On each side of a tracked pool cleaner a plate must carry the outer ends of two roller axles and two road wheels, and close the gap over the track, between tub and shell, so that the pump draws no water there. With x from the middle, z from the floor and depth from the plate's inner face: snap-in axle bushes, 13.84 mm across and catching 8.3 mm behind their flange, sit at x ±169, z 56 under 150 N each; road wheels with a 7.3 mm bore at ±55, 42; chassis bosses at ±92, 64 and ±105, 122, 44 mm inboard; belt tensioners to be reached at ±49, 105. The tub's wall is 54 mm inboard, the shell's lower edge is an arc of 387.5 mm radius with its top at z 154, the tub's deck covers the track beyond x ±165, and a side cover is screwed on at ±29.3, 114, 17 mm outboard. 24,000 a year, in pool water.

With this many bosses at different depths, I mould the plate in polypropylene with 30% glass, which is stiff and stands pool water. Everything is symmetrical about the middle, so one mould serves both sides of the machine.

The plate is 3 mm thick with ribs 6 to 7 mm high on its outer face. Round each axle it thickens to 8.2 mm, which is what the bush's barbs need to catch behind. The belts pull both axles toward the middle, so the plate works mainly as a strut between them, and its four screws carry the smaller, upward part of that pull.

Four hollow posts reach 44 mm in to the chassis, with the screw heads sunk inside. Two 7 mm pegs carry the road wheels.

A curved roof grows from the inner face and butts on the tub's wall and the shell's edge, which closes the way past the filters. A small vent at its crown lets trapped air out. Two 20 mm holes give a spanner access to the tensioners.

The model, in CadQuery:

```python
"""Side plate. Carries the axles' bushes and the road wheels outside a track, and roofs the track over.

Drawn as seen from its side of the machine: x from the middle, y up from the floor (the brief's z), z outward from the plate's inner face.
"""

import math
import cadquery as cq

DRAFT = 0.6  # degrees
BOTH = (1, -1)
S35 = (2.8, 3.9, 7.4)
S42 = (3.4, 4.6, 8.6)
WELL_D, WELL_BOSS = 9, 14.6  # hollow posts in which a screw's head sinks
ROLLER_X, ROLLER_D = 169, 112
ROLLER_Z = ROLLER_D / 2
ROAD_X, ROAD_Z = 55, 42
ARCH_TOP, ARCH_R = 158, 391.5  # upper edge of the side covers
ARCH_Z = ARCH_TOP - ARCH_R
SHELL_LAP = 4  # how far the shell reaches down behind a side cover
COVER_BOTTOM = 35.5
COVER_SCREWS = [(s * 29.3, 114) for s in BOTH]
PLATE_Y, PLATE_T, PLATE_BOSS_Y = 212, 3, 229
STANDOFFS = [(s * x, z) for x, z in ((92, 64), (105, 122)) for s in BOTH]
STANDOFF_Y = 168
PEG_D, PEG_END_Y = 7, 186
BUTT, ROOF_VENT, SPANNER_HOLE = 0.05, (6, 4), 20  # where two mouldings meet to keep the pump from drawing past the filters; air vent; way to a tensioner
TUB_Y = 158
WING_X = 165
DRIVE_Z = 105
BELT_PITCH = 5
BELT_TEETH = 103
PULLEY_TEETH = 22
HUB_TEETH = 40
IDLER_X = 50
IDLER_D = 32
IDLER_THROW = 2.5
IDLER_SLACK = 70  # degrees from the level: so an eccentric holds its roller furthest from the belt
BUSH_D = 14
BUSH_FLANGE_D = 20
BUSH_SEAT = 8.2


def slope(degrees):
    return math.tan(math.radians(degrees))


def polar(r, degrees, about=(0, 0)):
    return about[0] + r * math.cos(math.radians(degrees)), about[1] + r * math.sin(math.radians(degrees))


def pin(d, z0, z1, draft=DRAFT):
    """A round peg or core pin, d across at z0 and drafted toward z1."""
    high = abs(z1 - z0)
    start, way = cq.Vector(0, 0, z0), cq.Vector(0, 0, math.copysign(1, z1 - z0))
    if draft:
        body = cq.Solid.makeCone(d / 2, d / 2 - high * slope(draft), high, start, way)
    else:
        body = cq.Solid.makeCylinder(d / 2, high, start, way)
    return cq.Workplane(obj=body)


def pilot(screw, z0, z1):
    """The cored hole in which a screw cuts its thread, with its mouth at z0."""
    return pin(screw[0] + 0.15, z0, z1)


def socket_bore(d, z0, z1, lead=0.5):
    """A bore with a lead-in at its mouth, z0."""
    way = math.copysign(1, z1 - z0)
    return turned((0, z0), (d / 2 + lead, z0), (d / 2, z0 + way * lead), (d / 2, z1), (0, z1))


def peg(d, z0, z1, draft=DRAFT, lead=0.4):
    """A peg with a lead-in at its tip, z1."""
    way, r = math.copysign(1, z1 - z0), d / 2 - abs(z1 - z0) * slope(draft)
    return turned((0, z0), (d / 2, z0), (r, z1 - way * lead), (r - lead, z1), (0, z1))


def tapered(x0, x1, y0, y1, z0, z1, draft=DRAFT):
    """A block of this size at z0 and drafted toward z1."""
    less = abs(z1 - z0) * slope(draft)
    wide, long = abs(x1 - x0), abs(y1 - y0)
    return (
        cq.Workplane("XY", origin=((x0 + x1) / 2, (y0 + y1) / 2, z0))
        .rect(wide, long)
        .workplane(offset=z1 - z0)
        .rect(wide - 2 * less, long - 2 * less)
        .loft(ruled=True)
    )


def turned(*profile):
    """A body of revolution about z through these (radius, z)."""
    return cq.Workplane("XZ").polyline(profile).close().revolve(360, (0, 0, 0), (0, 1, 0))


def arched(body):
    """Moves a body turned about z to the centre of the arch, with its seam at the bottom."""
    return body.rotate((0, 0, 0), (0, 0, 1), -90).translate((0, ARCH_Z, 0))


def at_each(points, body):
    """Copies of a body at these (x, y)."""
    return cq.Workplane("XY").pushPoints(points).eachpoint(lambda place: body.val().moved(place))


def arch(x, less=0.0):
    return x, ARCH_Z + math.sqrt((ARCH_R - less) ** 2 - x * x)


def idler_place():
    """The height at which a tension roller takes up its belt's length, at the slack end of its eccentric's range."""
    low, high = 95.0, 125.0
    for _ in range(30):
        z = (low + high) / 2
        low, high = (z, high) if sum(run[-1] for run in belt_runs(z)) > BELT_TEETH * BELT_PITCH else (low, z)
    return IDLER_X, z


def pitch_r(teeth):
    return teeth * BELT_PITCH / (2 * math.pi)


def belt_runs(idler_z):
    """The front belt's pitch line, clockwise: (centre, radius, first angle, length) for an arc, (start, 0, heading, length) for a span."""
    wheels = [((0, DRIVE_Z), pitch_r(PULLEY_TEETH)), ((IDLER_X, idler_z), -IDLER_D / 2 - 0.5), ((ROLLER_X, ROLLER_Z), pitch_r(HUB_TEETH))]
    spans = []
    for (a, ra), (b, rb) in zip(wheels, wheels[1:] + wheels[:1]):
        heading = math.degrees(math.atan2(b[1] - a[1], b[0] - a[0]) + math.asin((rb - ra) / math.dist(a, b)))
        spans.append((polar(ra, heading + 90, a), 0, heading, math.sqrt(math.dist(a, b) ** 2 - (rb - ra) ** 2)))
    runs = []
    for (centre, r), before, after in zip(wheels, spans[-1:] + spans[:-1], spans):
        wrap = (before[2] - after[2]) % 360 if r > 0 else (after[2] - before[2] + 180) % 360 - 180
        runs += [(centre, r, before[2] + 90, abs(r) * math.radians(wrap)), after]
    return runs


IDLER_AT = idler_place()
IDLERS = [(s * IDLER_AT[0], IDLER_AT[1]) for s in BOTH]
IDLER_TURNS = (IDLER_SLACK, 180 - IDLER_SLACK)
IDLER_PEGS = [polar(-IDLER_THROW, turn, at) for turn, at in zip(IDLER_TURNS, IDLERS)]
ROLLERS = [(s * ROLLER_X, ROLLER_Z) for s in BOTH]
ROAD_WHEELS = [(s * ROAD_X, ROAD_Z) for s in BOTH]

top, foot, less = PLATE_T, STANDOFF_Y - PLATE_Y, SHELL_LAP + BUTT
plate = (
    cq.Workplane("XY")
    .moveTo(*arch(-180, less))
    .threePointArc(arch(0, less), arch(180, less))
    .lineTo(ROLLER_X + 18, ROLLER_Z)
    .threePointArc((ROLLER_X + 13, ROLLER_Z - 13), (ROLLER_X - 4, COVER_BOTTOM + 1.5))
    .lineTo(50.5, COVER_BOTTOM + 1.5)
    .lineTo(41, 49.6)
    .lineTo(-41, 49.6)
    .lineTo(-50.5, COVER_BOTTOM + 1.5)
    .lineTo(-(ROLLER_X - 4), COVER_BOTTOM + 1.5)
    .threePointArc((-(ROLLER_X + 13), ROLLER_Z - 13), (-(ROLLER_X + 18), ROLLER_Z))
    .close()
    .extrude(top)
)

r, deep = ARCH_R - less - BUTT, TUB_Y + BUTT - PLATE_Y
roof = arched(turned((r, 0), (r - 0.55, deep), (r - 2.65, deep), (r - 3.2, 0)))
plate = plate.union(roof.intersect(tapered(-WING_X - 4, WING_X + 4, 60, 200, 0, deep - 1)))
lip = arched(turned((r, top), (r - 0.05, top + 3.5), (r - 1.95, top + 3.5), (r - 2, top)))  # a lip under the shell's edge
plate = plate.union(lip.intersect(tapered(-WING_X - 4, WING_X + 4, 60, 200, top, top + 4)))
plate = plate.cut(tapered(-ROOF_VENT[0] / 2, ROOF_VENT[0] / 2, 140, 160, deep + ROOF_VENT[1], deep - 1, draft=-DRAFT))

ribs = [tapered(-160, 160, z - 1, z + 1, top, top + 7) for z in (80, 100)]
ribs += [tapered(x - 1, x + 1, 62, 113, top, top + 6) for x in (-135, -70, 0, 70, 135)]
for rib in ribs:
    plate = plate.union(rib)

plate = (
    plate.union(at_each(COVER_SCREWS, pin(S35[2], PLATE_BOSS_Y - PLATE_Y, top, -DRAFT)))
    .union(at_each(ROLLERS, pin(BUSH_FLANGE_D, top, BUSH_SEAT)))
    .union(at_each(STANDOFFS, pin(WELL_BOSS, 0, foot - 1.5)))
    .union(at_each(ROAD_WHEELS, pin(9.8, 0, -4, 0)))
    .union(at_each(ROAD_WHEELS, peg(PEG_D, -4, PEG_END_Y - PLATE_Y)))
    .cut(at_each(ROAD_WHEELS, pilot(S35, PEG_END_Y - PLATE_Y, 0.5)))
    .cut(at_each(ROLLERS, socket_bore(BUSH_D, 0, BUSH_SEAT + 1)))
    .cut(at_each(STANDOFFS, pin(WELL_D, foot + 3, top + 1, -DRAFT)))
    .cut(at_each(STANDOFFS, pin(S42[1], foot - 1, foot + 4, 0)))
    .cut(at_each(STANDOFFS, pin(S42[2] + 0.3, foot, foot - 2, -10)))
    .cut(at_each(COVER_SCREWS, pilot(S35, PLATE_BOSS_Y - PLATE_Y, 2)))
    .cut(at_each(IDLER_PEGS, pin(SPANNER_HOLE, 0, top + 8, -DRAFT)))
)

result = plate
```
